In a hopping toy, a toothed eye climbs down this left-hand rack against rubber bands and then lets go. Positions are along the rack from the ankle screw (2.9 mm), which lies 21 mm behind the eye axis. The eye's sector has module 1, 20° and 18 mm pitch radius; its outer face is 1.05 mm outside the rack's centre plane. The eye axis travels from 104.5 to 70.3 mm; the first tooth enters a gap at 97.8 mm, and release must always come at 72.4 mm. The body guides the rack between faces 16.9 and 24.2 mm behind the eye axis, in a lane 5.9 mm wide. Its skid, 17 mm behind the axis and reaching 17.3 mm above it, takes the rack's forward pull. Its stop lug, 1.5 mm thick, 21.8 mm behind the axis and reaching 2 mm into the inner face, ends 19 mm below the axis. A crossbar screws to the back at 129.3 mm and pulls 3.75 N down and 2 N forward. The foot holds the lowest 11.4 mm and must refuse a right-hand rack. Forced teeth see 14 N. Yearly need: 60,000.

Release must not depend on where the sector took hold, so the rack sets it. The full teeth end at 79 mm. Below that, three teeth are cut back to a 1.1 mm web at the outer face, and the sector passes 0.6 mm inside it.

The bar is 6.9 × 5.5 mm and 143.5 mm long, moulded in ABS and parted at the tooth roots. When crouched, the crossbar's 2 N acts about 40 mm above the body's support. On the 4.75 × 5.5 mm left behind a tooth gap, that gives 80/20.7 = 4 MPa.

A slot 2.2 mm deep in the inner face takes the stop lug, and its upper end at 85.5 mm lands squarely on it. The slot lies at mid-depth of the section behind the tooth gaps, where bending stress is lowest. It has 0.6 mm to spare ahead of the lug, so the rack can give way if tooth meets tooth.

A notch in the lower corner matches the left foot only. The hole for the crossbar's screw is 5.8 mm long, two diameters.

CAD program (build123d, mm):

```python
"""Left rack."""

import functools
import math
from build123d import *

FINE_DRAFT = 0.6
PLAY = 0.2  # running clearance of moulded pieces
FIT = 0.1  # a side, between moulded pieces that locate each other
SCREW_PILOT = 2.3
ANKLE_BACK = 21
RELEASED = 104.5
LOWEST = 70.3
STOP_X, STOP_W, STOP_FROM, STOP_TO, STOP_IN = 21.8, 1.5, -27, -19, 2  # the top stop: a lug on each flank runs in a slot of the rack
STOP_YIELD = 0.6  # room ahead of the lug, so that the rack can give way when tooth meets tooth
MODULE, EYE_TEETH, PRESSURE, BACKLASH = 1, 36, 20, 0.25
PITCH_R, PITCH = MODULE * EYE_TEETH / 2, math.pi * MODULE
RACK_FRONT = 17.1
RACK_BACK = 24
RACK_W = 5.5
RACK_TOP, RACK_END, RACK_GAPS, RACK_ROOT = 133.5, -10, 18, PITCH_R + 1.25 * MODULE
PICKUP_GAP, PICKUP = 8, -6.7  # the gap that the first tooth enters, counted from the top, and its place against the eye axis when released
TOP_GAP = RELEASED + PICKUP + PICKUP_GAP * PITCH
LAST_GAP, RELIEF_FLOOR, RELIEF_END, RACK_WEB = 14, 68, 61, 1.1
RACK_KEY = (1.5, 2, 2)  # a notch at its lower end fits its own foot only: across, along, wide
RACK_EDGE, RACK_TIP = 0.5, 0.25
RACK_POCKET = (3.1, 6, 1.1)
BAR_AT = 129.3


def tan(degrees):
    return math.tan(math.radians(degrees))


def drafted(face, z0, z1, draft=FINE_DRAFT):
    """A prism on any outline of lines and arcs; it narrows from z0 toward z1, or widens if the draft is negative."""
    prism = Solid.extrude(Pos(0, 0, z0) * face, (0, 0, z1 - z0))
    walls = [f for f in prism.faces() if abs(f.normal_at().Z) < 0.5]
    return prism.draft(walls, Plane((0, 0, z0), z_dir=(0, 0, z1 - z0)), draft) if draft else prism


def polygon(corners):
    return Face(Wire.make_polygon(corners))


def pad(x0, x1, y0, y1, z0, z1, draft=FINE_DRAFT):
    return drafted(polygon([(x0, y0), (x1, y0), (x1, y1), (x0, y1)]), z0, z1, draft)


@functools.cache
def make_left_rack():
    """X is across the rack from the eye axis, Y along it from the ankle, Z outward. The mould parts at the teeth's roots."""
    root, half, clear = RACK_ROOT, RACK_W / 2, RACK_FRONT - 0.1
    gap = lambda x: PITCH / 4 + BACKLASH / 4 - (x - PITCH_R) * tan(PRESSURE)
    wide, high, deep = RACK_POCKET
    with BuildSketch() as notch:
        side = [(clear, gap(RACK_FRONT) + RACK_TIP), (RACK_FRONT, gap(RACK_FRONT) + RACK_TIP), (RACK_FRONT, gap(RACK_FRONT)), (root, gap(root))]
        Polygon(*[(x, -y) for x, y in side], *side[::-1], align=None)
        fillet(notch.vertices().filter_by(lambda v: abs(abs(v.Y) - gap(RACK_FRONT)) < 0.01), RACK_TIP)
    with BuildPart() as rack:
        with BuildSketch(Plane.XZ.offset(-RACK_END)):
            front, back = half - (root - RACK_FRONT) * tan(FINE_DRAFT), half - (RACK_BACK - root) * tan(FINE_DRAFT)
            Polygon((RACK_FRONT, -front), (root, -half), (RACK_BACK, -back), (RACK_BACK, back), (root, half), (RACK_FRONT, front), align=None)
        extrude(amount=RACK_END - RACK_TOP)
        fillet(rack.edges().filter_by(lambda e: abs(e.center().X - root) > 0.01 and e.center().Y > RACK_END + 1), RACK_EDGE)
        with BuildSketch():
            with Locations([(0, TOP_GAP - k * PITCH) for k in range(RACK_GAPS)]):
                add(notch.sketch)
        extrude(amount=RACK_W, both=True, mode=Mode.SUBTRACT)
        with BuildSketch(Plane.XY.offset(half - RACK_WEB)):
            last = TOP_GAP - LAST_GAP * PITCH
            Polygon((clear, RELIEF_END), (root, RELIEF_FLOOR), (root, last), (clear, last), align=None)
        extrude(amount=-RACK_W, mode=Mode.SUBTRACT)
        add([rack_key(FIT), rack_slot()], mode=Mode.SUBTRACT)
        with BuildSketch(Plane.YZ.offset(RACK_FRONT)):
            with Locations((BAR_AT, 0)):
                Rectangle(high, wide)
        extrude(amount=deep, mode=Mode.SUBTRACT)
        with Locations(Plane.YZ.offset(RACK_BACK)):
            with Locations((BAR_AT, 0)):
                Hole(SCREW_PILOT / 2)
        with Locations((ANKLE_BACK, 0, 0)):
            Hole(SCREW_PILOT / 2)
    return rack.part


def rack_slot():
    """In the rack's inner face, for the shell's lug; its lower end lies past the bottom stop."""
    return pad(STOP_X - STOP_W / 2 - STOP_YIELD, STOP_X + STOP_W / 2 + PLAY, LOWEST + STOP_FROM - 1, RELEASED + STOP_TO, STOP_IN + PLAY - RACK_W / 2, -RACK_W, -FINE_DRAFT)


def rack_key(grow=0):
    """The block in the corner of the foot's socket, in the rack's coordinates."""
    across, along, wide = RACK_KEY
    return pad(RACK_FRONT - 0.5, RACK_FRONT + across + grow, RACK_END - 0.5, RACK_END + along + grow, RACK_W / 2 - wide - grow, RACK_W / 2 + 0.5, 0)


result = make_left_rack()
```
